- Large wheel of the first 5:1 reduction in a wheelchair's wheel drive. It turns an intermediate shaft.
- Datum: the shaft's axis and the shoulder that the gear stops against.
- Shaft seat: 12.025 mm diameter, 11 mm long from the shoulder, with a 4 mm wide key whose top is 7.5 mm from the axis.
- Mating pinion: 17 teeth, module 1, 20 degrees, axis 51 mm away. Its teeth run from 0.5 mm beyond the shoulder to 10.5 mm on the gear's side.
- Room: 45 mm radius; a wall 11 mm from the shoulder on the gear's side, another gear 2 mm beyond it.
- Worst torque 20 N m either way, when the parking brake holds; up to 450 rpm, in grease.
- 200 a year.

Five to one on a 17-tooth pinion means 85 teeth, which also gives the 51 mm centre distance. The face is 10 mm wide, inside the pinion's 11, so small axial errors don't shorten the contact. At 20 N m the teeth carry 20 / 0.0425 = 471 N, about 110 MPa at the root.

The blank is turned from 42CrMo4, hobbed, broached and hardened; the bore is ground last, because hardening moves it. Its 12 mm bore is 0.025 mm under the shaft. At a friction of 0.12 that press fit alone holds about 40 N m, and the key backs it up.

Six 18 mm holes take out 0.12 kg and leave 5 mm of rim under the tooth roots. The keyway points between two of them. Each tooth is cut 0.06 mm thin for backlash.

CAD program (CadQuery, mm):

```python
"""First gear."""

import cadquery as cq
from math import acos, cos, degrees, pi, radians, sin, tan

LEAD_IN = 0.5
MODULE = 1
WHEEL_Z = 85
BACKLASH = 0.06
WHEEL_D = MODULE * (WHEEL_Z + 2)
FIRST_GEAR = [(WHEEL_D, 10)], [(12, 10)]
GEAR_HOLE_D, GEAR_HOLE_R = 18, 27
KEYS = {"first": (4, 8, 12, 157.5)}  # DIN 6885: width, length, shaft, station
KEY_DEPTH = {4: (2.5, 1.8)}  # in the shaft, in the hub


def polar(r, angle):
    return r * cos(radians(angle)), r * sin(radians(angle))


def teeth(body, count, length):
    """Cuts 20 degree involute teeth; a tooth stands on +x."""
    pitch = MODULE * count / 2
    base, root, tip = pitch * cos(radians(20)), pitch - 1.25 * MODULE, pitch + 1.25 * MODULE
    involute = lambda r: tan(acos(base / r)) - acos(base / r)
    half_gap = lambda r: degrees(pi / 2 / count + BACKLASH / 2 / pitch + involute(r) - involute(pitch))
    low, high = [[polar(r, side * half_gap(r)) for r in (root, (root + tip) / 2, tip)] for side in (-1, 1)]
    gap = (
        cq.Workplane("XY")
        .moveTo(*low[0])
        .threePointArc(low[1], low[2])
        .lineTo(*high[2])
        .threePointArc(high[1], high[0])
        .close()
        .extrude(length)
    )
    gaps = [gap.rotate((0, 0, 0), (0, 0, 1), (k + 0.5) * 360 / count).val() for k in range(count)]
    return body.cut(cq.Workplane(obj=cq.Compound.makeCompound(gaps)))


def key_roof(key):
    return KEYS[key][2] / 2 + KEY_DEPTH[KEYS[key][0]][1]


[(outside_d, length)], [(bore_d, _)] = FIRST_GEAR

gear = (
    cq.Workplane("XY")
    .circle(outside_d / 2)
    .circle(bore_d / 2)
    .extrude(length)
    .edges("%CIRCLE")
    .chamfer(LEAD_IN)
)
gear = teeth(gear, WHEEL_Z, length)

keyway = (
    cq.Workplane("XY")
    .rect(key_roof("first"), KEYS["first"][0], centered=(False, True))
    .extrude(length)
)
gear_holes = (
    cq.Workplane("XY")
    .polarArray(GEAR_HOLE_R, 30, 360, 6)
    .circle(GEAR_HOLE_D / 2)
    .extrude(length)
)

result = gear.cut(keyway).cut(gear_holes)
```
